A printed PLA ring rolls round a steel track on four small ball bearings, and each needs an axle whose position can be adjusted. The bearing is 3 by 6 by 2.5 mm. It sits in a pocket of the ring, 6.2 mm deep, and must run 0.5 mm above the pocket's floor. Below the floor a reamed 2.5 mm hole goes 8.3 mm deeper, and an M2 set screw can press on the axle from the side. The bearing's centre must move by 0.2 mm either way toward the track, and be set from the pocket's open side. In the worst case, when a patient twists hard against the end stop, one bearing carries about 140 N. Yearly need: 80.

An eccentric gives the adjustment in one piece: the 3 mm bearing seat stands 0.2 mm off the axis of the shank, and turning the pin shifts the bearing. A 1.5 mm hexagon socket in the head turns it.

The seat is 3 mm long. Its lower end rests on the pocket's floor. The bearing is pushed up the seat against the 4 mm head, 0.9 mm thick, and so runs 0.5 mm above the floor; only its push fit on the seat keeps it from sliding down. The whole pin stays 2.3 mm below the ring's face.

The shank is 2.47 mm thick. With 140 N acting 1.75 mm above the floor it bends with 245 N mm at the floor. The plastic takes up the load only gradually, so the bending peaks about 1.6 mm deeper, at 352 N mm or 238 MPa. Cold-drawn stainless 303, which yields at about 400 MPa, takes that; annealed bar can yield at little over 200 MPa, and must not be used. The shank's 7.3 mm length spreads the load in the plastic to a peak of about 42 MPa. That is high for PLA and should be tested.

Seat and head are turned from bar; the shank follows in soft jaws bored off centre.

The part in CadQuery (millimetres):

```python
"""Roller pin, head up. The origin lies on the bearing's axis, 2.3 mm below the pocket's floor."""

import math

import cadquery as cq

ROLLER = (3, 6, 2.5)
ROLLER_Y = 2.8
ROLLER_FLOOR = ROLLER_Y - 0.5
SHANK_D, SHANK_END, ECCENTRIC, ROLLER_HEAD, ROLLER_KEY = 2.5, -5, 0.2, (4, 0.9), 1.5
SHANK_FIT_D = SHANK_D - 0.03
SHANK = (0, ECCENTRIC)  # as drawn each eccentric stands in the middle of its adjustment

KEY_PLAY = 0.02
PILOT_MORE = 0.6
ROLLER_SOCKET_DEPTH = 1.4


def key_socket(key, top, depth):
    """A drilled pilot, broached for a hexagon key."""
    mouth = cq.Workplane("XY", origin=(0, 0, top))
    pilot = mouth.circle(key / 2).extrude(-(depth + PILOT_MORE))
    hexagon = mouth.polygon(6, (key + KEY_PLAY) / math.cos(math.pi / 6)).extrude(-depth)
    return pilot.union(hexagon)


ROLLER_PIN_TOP, SHANK_CHAMFER = ROLLER_Y + ROLLER[2] + ROLLER_HEAD[1], 0.2
ROLLER_PIN_PROFILE = [(ROLLER[0] / 2, ROLLER_FLOOR), (ROLLER[0] / 2, ROLLER_Y + ROLLER[2]),
                      (ROLLER_HEAD[0] / 2, ROLLER_Y + ROLLER[2]), (ROLLER_HEAD[0] / 2, ROLLER_PIN_TOP)]

shank = (
    cq.Workplane("XY", origin=(*SHANK, SHANK_END))
    .circle(SHANK_FIT_D / 2)
    .extrude(ROLLER_FLOOR - SHANK_END)
    .faces("<Z").edges().chamfer(SHANK_CHAMFER)
)

pin = (
    cq.Workplane("XZ")
    .polyline([(0, ROLLER_FLOOR), *ROLLER_PIN_PROFILE, (0, ROLLER_PIN_TOP)])
    .close()
    .revolve(360, (0, 0), (0, 1))
    .union(shank)
    .cut(key_socket(ROLLER_KEY, ROLLER_PIN_TOP, ROLLER_SOCKET_DEPTH))
)

result = pin
```
